A robot tows a cart by an upright 8 mm rod. A plastic tongue on the cart turns and slides about that rod, pressed up by a coil spring. Design the piece on the rod that seats the spring, guides the tongue and sets the preload by hand spanner.

Heights count from the spring's seat. The rod is threaded M8 from −3 mm upward and plain below. The spring is 28 mm outside, of 2.2 mm wire, and 26 mm long when set. On it lies a washer, 13 mm bore and 2 mm thick, then the tongue's eye: 12.5 mm bore, from 28 to 32 mm. The tongue may sink 6 mm, then must stop; on our smooth floors it rises less than 20 mm. The user needs to see when the preload is right.

Load: 120 N down, 80 N sideways at 30 mm. To free the spring, the piece runs 39 mm down; a socket stands 53 mm below the seat. It must lock. 200 a year, indoors.

All its working surfaces are round about one axis, so it is turned. Stainless 303 cuts freely and stays smooth against the plastic without plating.

A 29 mm flange carries the spring, centred by a 23 mm spigot. Above it a 16 mm body ends at 20 mm, where the washer lands after sinking 6 mm. From there an 11 mm sleeve rises to 52 mm and guides the eye with 1.5 mm of play, so the robot can pitch. A groove at 32 mm appears just above the tongue when the preload is right.

Only the top 12 mm is threaded; the rest is bored to 8.2 mm. The M4 set screw, 5 mm below the seat, therefore bites on plain rod, and the thread never runs over its mark, even 39 mm down. The foot has flats 14 mm apart for the spanner. It reaches 8 mm below the seat, so with the nut run down it still clears the socket by 6 mm.

The model, in build123d:

```python
"""Long nut. Seat of the hitch spring, and the sleeve on which the tongue swings and slides; its thread is at the top, clear of where the set screw marks the rod."""

from build123d import *

LEAD_IN = 0.5
ROD_D = 8
WASHER_T = 2
BOSS_D, BOSS_FLATS, BOSS_SCREW = 16, 14, 4  # the body and foot, the foot's spanner flats, and its M4 set screw
TONGUE_Z = 233
TONGUE_T = 12
POCKET_DEPTH = 8
SPRING_L = 26
SPRING_Z, SPRING_TRAVEL = TONGUE_Z + POCKET_DEPTH - WASHER_T - SPRING_L, 6  # its seat, and its way to the long nut's shoulder
SLEEVE_D, SLEEVE_H, SLEEVE_THREAD, SLEEVE_BORE = 11, 52, 12, 8.2  # heights on the long nut count from the spring's seat
SLEEVE_FLANGE_D, SLEEVE_FLANGE, SLEEVE_SPIGOT_D, SLEEVE_SPIGOT, SLEEVE_FOOT = 29, 2, 23, 2, 8
SLEEVE_SHOULDER, SLEEVE_SCREW = SPRING_L - SPRING_TRAVEL, -(SLEEVE_FLANGE + SLEEVE_FOOT) / 2
MARK_Z, MARK_W, MARK_D = TONGUE_Z + TONGUE_T - SPRING_Z, 0.8, 10.4  # the long nut is screwed up until this groove shows above the tongue
UP = (Align.CENTER, Align.CENTER, Align.MIN)
DOWN = (Align.CENTER, Align.CENTER, Align.MAX)


def turned(*profile):
    """The half section of a round piece, from (diameter, z) corners."""
    with BuildSketch(Plane.XZ) as section:
        with BuildLine():
            Polyline(*[(d / 2, z) for d, z in profile], close=True)
        make_face()
    return section.sketch


thread = SLEEVE_H - SLEEVE_THREAD
with BuildPart() as nut:
    revolve(turned((SLEEVE_BORE + 2 * LEAD_IN, -SLEEVE_FOOT), (BOSS_D, -SLEEVE_FOOT), (BOSS_D, -SLEEVE_FLANGE), (SLEEVE_FLANGE_D, -SLEEVE_FLANGE), (SLEEVE_FLANGE_D, 0),
                   (SLEEVE_SPIGOT_D, 0), (SLEEVE_SPIGOT_D, SLEEVE_SPIGOT - LEAD_IN), (SLEEVE_SPIGOT_D - 2 * LEAD_IN, SLEEVE_SPIGOT), (BOSS_D, SLEEVE_SPIGOT),
                   (BOSS_D, SLEEVE_SHOULDER), (SLEEVE_D, SLEEVE_SHOULDER), (SLEEVE_D, SLEEVE_H - 1), (SLEEVE_D - 2, SLEEVE_H),
                   (ROD_D, SLEEVE_H), (ROD_D, thread), (SLEEVE_BORE, thread), (SLEEVE_BORE, LEAD_IN - SLEEVE_FOOT)), Axis.Z)
    revolve(turned((MARK_D, MARK_Z), (BOSS_D, MARK_Z), (BOSS_D, MARK_Z + MARK_W), (MARK_D, MARK_Z + MARK_W)), Axis.Z, mode=Mode.SUBTRACT)
    with Locations((0, 0, -SLEEVE_FLANGE)), GridLocations(BOSS_FLATS + BOSS_D, 0, 2, 1):  # spanner flats
        Box(BOSS_D, BOSS_D, SLEEVE_FOOT, align=DOWN, mode=Mode.SUBTRACT)
    with Locations((0, 0, SLEEVE_SCREW)):
        Cylinder(BOSS_SCREW / 2, BOSS_D, rotation=(-90, 0, 0), align=UP, mode=Mode.SUBTRACT)

result = nut.part
```
